- Covers the belt drive on the right of a robot's shoulder. Datum: the base's vertical axis and sole; x forward, y left, z up.
- Seat: a flat cast face at y −76. Its edge is a chain of tangent arcs (x, z, R; minus is hollow): (35,410,72), (−60,333,−25), (−61,270,17), (4,253,83), (−49,216,20), (53,214,18), (197,290,−120).
- A soft seal, 4 mm wide along that edge, must be squeezed to 1 mm.
- M4 threads: (89,369), (73,463), (−24,437), (−28,334), (−72,256), (62,208), (70,295).
- A pulley of radius 27.4 at (35,410) reaches y −114. One at (−9,267) has no outer flange: its teeth, of radius 24.9, reach y −112.5.
- An 8 mm thick ring, Ø130 round (35,410), has Ø16 notches at the first three threads.
- Outside limit: y −135.
- Hand knocks, oil mist. 200 a year, and as many mirrored; tooling money is short.

The cover needs a domed skin, deep screw seats and exact feet in one piece. Moulded ABS gives all three. Every pocket and boss is drawn along y with draft, so a two-part mould without slides is enough.

The wall is 2.2 mm, except on the front ramp, where it thins to about 1.4 because the room is inset across y and not square to the slope. There it has only a quarter of the stiffness against knocks, (1.4/2.2)³ = 0.26, so the ramp must be thickened to 2.2 mm from inside before the mould is cut.

The outer face lies at y −121 and the inner at −118.8, which leaves 4.8 mm over the upper pulley. The lower pulley's edge lies under the slope of the dome, with about 3.7 mm left.

A 10 mm foot under each screw stands on the casting and holds the rim 1 mm off it. That sets the seal's squeeze however hard the screw is turned. Each seat is bored for a flanged steel sleeve, which takes the screw's force so that the plastic can't creep.

Five screw heads sit 10 mm above the casting. The two on the low front ramp sit at 6 mm. The deep pockets open through the steep wall in 6 mm mouths, which avoids feather edges. The 13.5 mm bosses enter the ring's notches with about 1 mm round them.

The model, in build123d:

```python
"""Right shoulder cover."""

import functools
import itertools
import math
from collections import namedtuple
from build123d import *

J2_X, J2_Z = 35, 410
RIGHT = (0, -1, 0)
DRAFT = 1.2
COVER_WALL = 2.2
FOAM_SET = 1
TURRET_RIM = 76
TURRET_FACE = 121
TURRET_SIDE = [(J2_X, J2_Z, 72), (-60, 333, -25), (-61, 270, 17), (4, 253, 83), (-49, 216, 20), (53, 214, 18), (197, 290, -120)]
TURRET_SKIRT = [(J2_X, 409, 67), (-55, 331, -25), (-59, 269, 15), (9, 257, 83), (-47, 217, 16), (16, 217, 16), (337, 185, -300)]
TURRET_CROWN = [(J2_X, 405, 47), (-42, 336, -23), (-41, 287, 9), (-2, 269, 51), (-42, 251, 8), (12, 260, 8), (318, 199, -300)]
DOME_SCREWS, RAMP_SCREWS = [(89, 369), (73, 463), (-24, 437), (-28, 334), (-72, 256)], [(62, 208), (70, 295)]
MOUTH_ANGLES, POCKET_MOUTH = (-20, 50, 155, 175, 180), 6  # the dome's screw pockets open through its steep wall: degrees of each mouth, its width
RAMP_TRIM = [(73.5, 200, 5), (82.5, 295, 5)]  # takes up to 1.3 off the ramp's edge, which ends in a blunt land
SHOULDER_PROFILE = [(0, 0, 0, 0), (0.33, 0, 0.2, 0.1), (0.66, 0.03, 0.39, 0.25), (0.9, 0.15, 0.57, 0.4), (0.99, 0.4, 0.74, 0.5), (1, 0.7, 0.89, 0.7), (1, 1, 1, 1)]
COVER_POCKET = 9.5
COVER_BOSS = 13.5
DEEP_SEAT = 10
LOW_SEAT = 6
COVER_RELIEF, COVER_FLOOR, COVER_PAD = 7.5, 3, 11.5  # the core under a screw's seat, the seat's thickness, and its pad on a low ramp
COVER_FILLET = COVER_WALL / 2  # for fillets inside, which this cover does without
COVER_FOOT = 10
LIMITER, LIMITER_FLANGE, LIMITER_GRIP = (5.5, 7), (9, 0.8), 0.08


def side(y):
    """The plane across the arm at y; its x and y are the robot's x and z, and it looks to the right."""
    return Plane.XZ.offset(-y)


def chain(circles, inset=0.0):
    """The arcs and tangents round a chain of circles, in their order."""
    rings = [(Vector(x, y), r - inset) for x, y, r in circles]
    outward = []
    for (a, ra), (b, rb) in zip(rings, rings[1:] + rings[:1]):
        turn = math.atan2((b - a).Y, (b - a).X) - math.acos((ra - rb) / (b - a).length)
        outward.append(Vector(math.cos(turn), math.sin(turn)))
    edges = []
    for k, (centre, r) in enumerate(rings):
        before, after, (next_centre, next_r) = outward[k - 1], outward[k], rings[(k + 1) % len(rings)]
        edges.append(Edge.make_tangent_arc(centre + before * r, Vector(-before.Y, before.X), centre + after * r))
        edges.append(Edge.make_line(centre + after * r, next_centre + after * next_r))
    return edges


def outline(circles, inset=0.0, plane=Plane.XY):
    if len(circles) == 1:
        return plane * Pos(circles[0][:2]) * Face(Wire.make_circle(circles[0][2] - inset))
    return plane * Face(Wire(chain(circles, inset)))


def lean(length):
    """What the draft takes off over a length."""
    return abs(length) * math.tan(math.radians(DRAFT))


def boss(circles, root, end, inset=0.0):
    """An outline drawn along y with draft; it has its own size at the end."""
    return Solid.make_loft([outline(circles, inset - lean(end - y), side(y)).outer_wire() for y in (root, end)], ruled=True)


def rod(d, plane, start, end, at=(0, 0)):
    return Solid.make_cylinder(d / 2, abs(end - start), Plane(plane.from_local_coords((*at, min(start, end))), plane.x_dir, plane.z_dir))


def smooth(sections):
    return Solid.make_loft([face.outer_wire() for face in sections])


ORIGIN = (0, 0)


def shifted(spots, by):
    return [(x + by[0], y + by[1]) for x, y in spots]


def swung(spots, angle):
    return [tuple(Vector(spot).rotate(Axis.Z, angle))[:2] for spot in spots]


def dome(chains, profile, rim, face, wall=0.0, facet=None):
    """A right-hand cover as one solid; with a wall, the room inside it. A facet flattens its back into a slope."""
    sections, start = [], rim + FOAM_SET
    steps = [(n, k / count, edge.length / count) for n, edge in enumerate(chain(chains[-2])) for count in [2 + int(edge.length / 18)] for k in range(count)]
    if facet:  # the skin begins and ends at the back, where the slope leaves least of it
        back = min(range(len(steps)), key=lambda k: (chain(chains[0])[steps[k][0]] @ steps[k][1]).X)
        steps = steps[back:] + steps[:back]
    along = list(itertools.accumulate([length for _, _, length in steps], initial=0))
    for *shares, high, flat in profile:
        rings = [[edges[n] @ t for n, t, _ in steps] for edges in (chain(circles, wall * (1 - 0.15 * flat)) for circles in chains)]
        points = [sum(((b - a) * share for a, b, share in zip(rib, rib[1:], shares)), rib[0]) for rib in zip(*rings)]
        y = start + (face - start) * high - wall * flat - (1 if wall and not high else 0)
        sections.append(side(-y) * Face(Wire([Edge.make_spline(points, periodic=True, parameters=along)])))
    if not facet:
        return smooth(sections)
    crease, angle, radius = facet
    slope = Plane((crease, -face, 0), z_dir=Vector(RIGHT).rotate(Axis.Z, -angle)).offset(-wall)
    flattened = smooth(sections).split(slope, Keep.BOTTOM)
    return flattened.fillet(COVER_FILLET if wall else radius, flattened.faces().filter_by(slope)[0].edges())


def tapered(d, plane, start, end, at):
    """A round boss or pin with draft; it has its size at the start and widens along the plane's normal."""
    low, high = (d / 2 + math.copysign(lean(place - start), place - start) for place in sorted((start, end)))
    return Solid.make_cone(low, high, abs(end - start), Plane(plane.from_local_coords((*at, min(start, end))), plane.x_dir, plane.z_dir))


Shell = namedtuple("Shell", "outer room face")


def blended(room, bosses, face):
    """A cover's room less these bosses, with a fillet at the root of each."""
    rest, skins = room.cut(*bosses).solid(), [room.shell(), Compound([solid.shell() for solid in bosses])]
    roots = [edge for edge in rest.edges() if not face.contains(edge @ 0.5, 0.01) and all(skin.distance_to(edge @ 0.5) < 0.01 for skin in skins)]
    return rest.fillet(COVER_FILLET, roots)


def screwed_shell(outside, inside, face, seats, filleted=False):
    """seats: the height of each screw's head, by its spot. Its limiter lies in a sunk pocket, on a boss that is cored from below and ends in a foot."""
    seats = {spot: height - LIMITER_FLANGE[1] for spot, height in seats.items()}
    outer = outside.fuse(*[tapered(COVER_FOOT, face, 0, FOAM_SET + 0.5, spot) for spot in seats]).cut(*[tapered(COVER_POCKET, face, height, 60, spot) for spot, height in seats.items()])
    bosses = [tapered(COVER_BOSS, face, -2, 60, spot) for spot in seats]
    room = blended(inside, bosses, face) if filleted else inside.cut(*bosses)
    pins = [pin for (x, y), height in seats.items()
            for pin in (rod(LIMITER[1] - LIMITER_GRIP, face, 0, height, (x, y)), tapered(COVER_RELIEF, face.reverse(), COVER_FLOOR - height, 1, (x, -y)))]
    return Shell(outer, room.fuse(*pins), face)


def moulded(shell):
    with BuildPart() as part:
        add(shell.outer)
        add(shell.room, mode=Mode.SUBTRACT)
    return part.part


@functools.cache
def shoulder_shell():
    shape = ([TURRET_SIDE, TURRET_SKIRT, TURRET_CROWN], SHOULDER_PROFILE, TURRET_RIM, TURRET_FACE)
    pads = [boss([(*spot, COVER_PAD / 2)], -TURRET_RIM - FOAM_SET, -TURRET_RIM - LOW_SEAT) for spot in RAMP_SCREWS]
    slots = [[(*spot, POCKET_MOUTH / 2) for spot in shifted(swung([ORIGIN, (COVER_POCKET, 0)], angle), screw)] for screw, angle in zip(DOME_SCREWS, MOUTH_ANGLES)]
    mouths = [boss(slot, -TURRET_FACE - 1, LIMITER_FLANGE[1] - DEEP_SEAT - TURRET_RIM) for slot in slots]
    outside = dome(*shape).fuse(*pads).cut(*mouths, boss(RAMP_TRIM, -TURRET_RIM - LOW_SEAT, -TURRET_RIM))
    return screwed_shell(outside, dome(*shape, COVER_WALL), side(-TURRET_RIM), dict.fromkeys(DOME_SCREWS, DEEP_SEAT) | dict.fromkeys(RAMP_SCREWS, LOW_SEAT))


@functools.cache
def make_right_shoulder_cover():
    return moulded(shoulder_shell())


result = make_right_shoulder_cover()
```
